- A hire generator has a connection for a fixed load cable of up to 30 mm diameter. The cable enters from below, and this part encloses its cores on their way up into the control cabinet, where they spread to the output studs.
- Datum: the underside of the cabinet's floor, on the duct's centreline. The floor is 1.9 mm steel with a 76 mm square opening.
- The lower end is closed by a 1.9 mm steel plate, 86 mm square, with an M40 cable gland. The gland's locknut lies inside the duct and measures 57.7 mm over its corners.
- The canopy's floor lies 150 mm below the datum. The gland hangs through a 62 mm hole in it, but the canopy's floor must not carry the cabinet.
- Room from the centreline: 43 mm to a cabinet foot on one side, 51 mm to a bearer opposite and 51 mm to the front sill.
- Loads: tugs on the cable and tightening of the gland.
- Quantity: 400 a year.

This is a straight passage with the same section all the way, so it is a length of square steel tube, sawn off and welded at both ends. At 400 a year a folded duct would only add bends and a seam.

The tube is 80 x 80 mm with a 2 mm wall. Its 76 mm bore matches the opening in the cabinet's floor, so no edge stands in the way of the cores. The gland's locknut, 57.7 mm over its corners, has about 9 mm free on each side. Outside, the tube clears the cabinet foot by 3 mm; a 90 mm tube on the same centre would hit it.

The length is 145 mm. With the 1.9 mm gland plate the duct ends 146.9 mm below the cabinet, 3.1 mm above the canopy's floor, so the cabinet rests on its own feet.

The 2 mm wall is close to the 1.9 mm sheets at both ends, which makes the welds easy to balance. Paint protects the steel.

The part in FreeCAD (millimetres):

```python
"""Cable duct, drawn upward from its lower end at z = 0. The brief's datum, the underside of the cabinet's floor, is at z = 145."""

import FreeCAD as App
import Part
from FreeCAD import Vector

SKID_H = 200
CABINET_ZS = (350, 1115)
DUCT_W, DUCT_WALL, DUCT_ZS = 80, 2, (SKID_H + 5, CABINET_ZS[0])  # the load cable's cores spread in it, between gland and studs


def extent(span):
    return span[1] - span[0]


def rounded_bar(width, radius, height):
    """A square bar centred on the z axis, its upright edges rounded."""
    bar = Part.makeBox(width, width, height, Vector(-width / 2, -width / 2, 0))
    upright = [e for e in bar.Edges if abs(e.CenterOfMass.z - height / 2) < 1e-6]
    return bar.makeFillet(radius, upright)


height = extent(DUCT_ZS)
outer = rounded_bar(DUCT_W, 2 * DUCT_WALL, height)
inner = rounded_bar(DUCT_W - 2 * DUCT_WALL, DUCT_WALL, height)

result = outer.cut(inner)
Part.show(result)
```
